Front of a robot boat's debris drawer: the mouth through which leaves arrive, and the roller's carrier. Datum: centre line (x), amidships (y, aft positive), keel (z); mm.

- Basket behind it: bosses for 2.9 mm thread-forming screws with 5.5 mm heads, facing forward at x ±133, z 156, y −158 and x ±127, z 110, y −146.
- Roller: axis y −157, z 70; 266 long. Bushes of 12 outside diameter go in from outside, flanges seated at x ±140.5.
- Clear mouth 270 wide, up to z 103.
- A gear outside the left bush is pushed down with 12 N and aft with 32 N. The hull offers a land that rises outboard by 0.55° from z 55.8, x 143 to 152, y −164 to −150. The drawer slides on to it from the front.
- Latch hook, 3.8 thick, comes down at x 0 and holds an edge at y −227.35 against 60 N.
- Room: hull recesses to x ±163.5 and down to z 55, their lower corners rounded by 16; deck at z 171.
- Continues the bow's shape; sun, pool water; 50,000 a year.

This is the boat's face, in the sun, so it is moulded in ASA. Two flared cheeks lead the water into the 270 mm throat and a bar over the mouth joins them. Walls are 2.5 mm, and the bar is hollow to keep them even. About 0.7 mm is left to hulls and deck.

Each cheek has a boss bored 11.92 mm, which grips the 12 mm bush. Screws enter from the front: the upper pair down wells inside the bar, the lower pair through lugs on the cheeks' inner sides, which start at z 104, above the mouth.

Under the left bush a shoe 2 mm thick hangs from two ribs, 0.06 mm above the land. The gear's 12 N goes into the hull there instead of bending the cheek, which would open the gears. The cheek takes the 32 N in its own plane. The shoe's rear edge is bevelled so that it slides up.

The latch catches in a window 7 mm wide in the bar's top wall. 60 N over the hook's 3.8 mm is 16 N per millimetre of edge. Slides in the mould form the catch and the cheeks' backs.

CAD program (FreeCAD, mm):

```python
"""Basket front."""

import math
import FreeCAD as App
import Part
from FreeCAD import Vector

RIB = 2.0
DRAFT, SEAT_DRAFT = 0.7, 0.55
CLEAR = 3.2
WELL_BORE, WELL_WALL, WELL_FLOOR = 6.6, 1.8, 2.4  # sunken screw seats
TUNNEL_X = 143
CHEEK_X, CHEEK_Z, CHEEK_R = 163.5, 55, 16  # recess for the basket's cheek
LAND_Z, LAND_X, LAND_HALF = 55.8, 149, 7  # the basket's shoe rests on this land, under the roller gear
CHIN_Z = 171
CATCH_Y = (-240, -227.35)  # the window in the basket's top bar; its rear edge rests on the hook
INLET = (270, 29)
FRONT_BACK = -137
FRONT_SCREWS = [(133, 156, -158), (127, 110, -146)]  # x, z, y where front and basket meet
ROLLER_Y = -157
ROLLER_Z = 70
JOURNAL_BUSH = (10, 12, 7, 18)
BUSH_X = 140.5
COLLAR_X = 141.9


def tan(degrees):
    return math.tan(math.radians(degrees))


def spot(axis, u, v, w):
    """The point at w on an axis; u and v are the other two coordinates, in the order x, y, z."""
    return Vector(*{"x": (w, u, v), "y": (u, w, v), "z": (u, v, w)}[axis])


def outline(axis, corners, w, grow=0.0):
    """A closed wire through corners (u, v) or (u, v, radius), moved outward by grow."""
    points = [Vector(c[0], c[1], 0) for c in corners]
    hand = math.copysign(1, sum(a.cross(b).z for a, b in zip(points, points[1:] + points[:1])))
    runs = []
    for k, (corner, point) in enumerate(zip(corners, points)):
        into, out = (point - points[k - 1]).normalize(), (points[(k + 1) % len(points)] - point).normalize()
        turn = math.atan2(into.cross(out).z, into.dot(out))
        here = point + Vector(into.y + out.y, -into.x - out.x, 0) * (hand * grow / (1 + into.dot(out)))
        if len(corner) == 2:
            runs.append([here])
            continue
        radius = max(corner[2] + grow * hand * math.copysign(1, turn), 0.2)
        leg = radius * math.tan(abs(turn) / 2)
        runs.append([here - into * leg, here + (out - into).normalize() * (radius / math.cos(turn / 2) - radius), here + out * leg])
    runs = [[spot(axis, p.x, p.y, w) for p in run] for run in runs]
    edges = []
    for run, following in zip(runs, runs[1:] + runs[:1]):
        if len(run) == 3:
            edges.append(Part.Arc(*run).toShape())
        edges.append(Part.makeLine(run[-1], following[0]))
    return Part.Wire(edges)


def prism(axis, corners, start, end, draft=0.0, grow=0.0):
    """An outline extruded along an axis; draft narrows it toward its end."""
    first = outline(axis, corners, start, grow)
    if not draft:
        return Part.Face(first).extrude(spot(axis, 0, 0, end - start))
    return Part.makeLoft([first, outline(axis, corners, end, grow - abs(end - start) * tan(draft))], True, True)


def rect(u0, u1, v0, v1, radius=0):
    return [(u, v, radius) if radius else (u, v) for u, v in ((u0, v0), (u1, v0), (u1, v1), (u0, v1))]


def patch(u, v, width, height, radius=0):
    return rect(u - width / 2, u + width / 2, v - height / 2, v + height / 2, radius)


def post(axis, u, v, d, start, end, draft=0.0):
    """A round post of diameter d at its start; draft narrows it toward its end."""
    length = abs(end - start)
    if draft:
        shape = Part.makeCone(d / 2, d / 2 - length * tan(draft), length)
    else:
        shape = Part.makeCylinder(d / 2, length)
    shape.Placement = App.Placement(spot(axis, u, v, start), App.Rotation(Vector(0, 0, 1), spot(axis, 0, 0, end - start)))
    return shape


def well(axis, u, v, face, mouth, wall=WELL_WALL):
    """A hollow tower whose floor lies at face and takes a screw's head; wall 0 gives its bore."""
    way = math.copysign(1, mouth - face)
    return post(axis, u, v, WELL_BORE + 2 * wall, face + way * WELL_FLOOR * (1 - wall / WELL_WALL), mouth, -DRAFT)


def well_cuts(axis, u, v, face, mouth):
    way = math.copysign(1, mouth - face)
    return [well(axis, u, v, face, mouth, 0), post(axis, u, v, CLEAR, face - way * 0.01, face + way * (WELL_FLOOR + 1))]


def mirrored(shape):
    return shape.mirror(Vector(0, 0, 0), Vector(1, 0, 0))


CHEEK_ROWS = [(45, -203), (78, -217), (111, -227), (144, -229), (177, -213)]  # height, y where the cheek meets the bow
BROW_BAR_X, FRONT_WALL = 140, 2.5


def cheek(depth):
    """What lies behind the left cheek, at least depth under its skin."""
    wires = []
    for z, y in CHEEK_ROWS:
        throat = INLET[0] / 2 + depth
        edge = [Vector(169, y - 2 + 1.25 * depth, z), Vector(throat + 0.9, y + 21 + 0.5 * depth, z), Vector(throat + 0.5, -168, z)]
        back = [edge[-1], Vector(throat, FRONT_BACK + 1, z), Vector(175, FRONT_BACK + 1, z), Vector(175, edge[0].y, z), edge[0]]
        bow = Part.BezierCurve()
        bow.setPoles(edge)
        wires.append(Part.Wire([bow.toShape()] + [Part.makeLine(a, b) for a, b in zip(back, back[1:])]))
    return Part.makeLoft(wires, True, False, False, 8)


def brow_bar(depth):
    """The bar under the deck's nose, whose underside roofs the way to the inlet."""
    wires, top = [], CHIN_Z - 0.7 - depth
    for x in range(-150, 151, 75):
        y = -245 + 15 * (x / 150) ** 2 + depth
        section = [(y, top - 1.1, 1.5 - 0.4 * depth), (y + 0.6, 162.5 + 0.7 * depth, 1.5 - 0.4 * depth), (y + 4.5 - 0.4 * depth, 160.5 + 0.9 * depth), (y + 8 - 0.4 * depth, 151 + 0.9 * depth, 4),
                   (-196, 144 + depth, 30), (FRONT_BACK + 5, 139 + depth), (FRONT_BACK + 5, top)]
        wires.append(outline("x", section, x))
    half = BROW_BAR_X - 1.3 * depth
    plan = [(half + 0.36 * depth, FRONT_BACK + depth), (half, -212), (half - 1, -228 + depth, 9 - depth), (100, -253 + depth)]
    bar = Part.makeLoft(wires, True, False, False, 8)
    return bar.common(prism("z", plan + [(-c[0], *c[1:]) for c in reversed(plan)], 130, 175))


def bush_seats():
    return [post("x", ROLLER_Y, ROLLER_Z, JOURNAL_BUSH[1] - 0.08, way * 133, way * 200) for way in (1, -1)]


def shoe():
    """Slides up the left hull's land and carries the gear's downward push, which keeps the gears' centre distance"""
    sole, wall = LAND_Z + 0.06, INLET[0] / 2 + 1.5
    plate = [(ROLLER_Y - LAND_HALF, sole), (ROLLER_Y + LAND_HALF - 2, sole), (ROLLER_Y + LAND_HALF + 1, sole + 0.9), (ROLLER_Y + LAND_HALF + 1, sole + RIB), (ROLLER_Y - LAND_HALF, sole + RIB)]
    ribs = [prism("x", rect(y - 0.9, y + 0.9, sole + 1, ROLLER_Z - 6.5), wall, COLLAR_X - 1.5, SEAT_DRAFT) for y in (ROLLER_Y - 3.5, ROLLER_Y + 3.5)]
    return prism("x", plate, wall, LAND_X, SEAT_DRAFT, (TUNNEL_X - wall) * tan(SEAT_DRAFT)).fuse(ribs)


def catch_window():
    return prism("z", rect(-3.5, 3.5, *CATCH_Y, 0.8), CHIN_Z - 5.2, 220)


(well_x, well_z, well_y), (lug_x, lug_z, lug_y) = FRONT_SCREWS
edge = [(120, CHEEK_Z + 0.1), (CHEEK_X - 0.7, CHEEK_Z + 0.7, CHEEK_R - 0.7), (CHEEK_X - 0.7, 164, 6), (150, 168.3), (120, 168.7)]
side = cheek(0).common(prism("y", edge, -240, FRONT_BACK)).cut(cheek(FRONT_WALL))
side = side.fuse([post("x", ROLLER_Y, ROLLER_Z, 16, BUSH_X, INLET[0] / 2 + 1.5, -1), prism("y", rect(lug_x - 5, INLET[0] / 2 + 1.5, lug_z - 6, lug_z + 6, 1), lug_y, lug_y - WELL_FLOOR)])
front = side.fuse([mirrored(side), brow_bar(0)])
front = front.fuse(shoe())
front = front.cut(brow_bar(FRONT_WALL))
tower = well("y", well_x, well_z, well_y, -250).common(brow_bar(FRONT_WALL / 2))  # its seam lies inside the side wall
front = front.fuse([tower, mirrored(tower)])
front = front.cut([cut for way in (1, -1) for cut in well_cuts("y", way * well_x, well_z, well_y, -250)])
front = front.cut([post("y", way * lug_x, lug_z, CLEAR, lug_y + 1, lug_y - 4) for way in (1, -1)] + bush_seats() + [catch_window()])
front = front.cut([prism("y", patch(way * 66, CHIN_Z, 24, 7, 1), -250, -240.5) for way in (1, -1)])

result = front.removeSplitter()
Part.show(result)
```
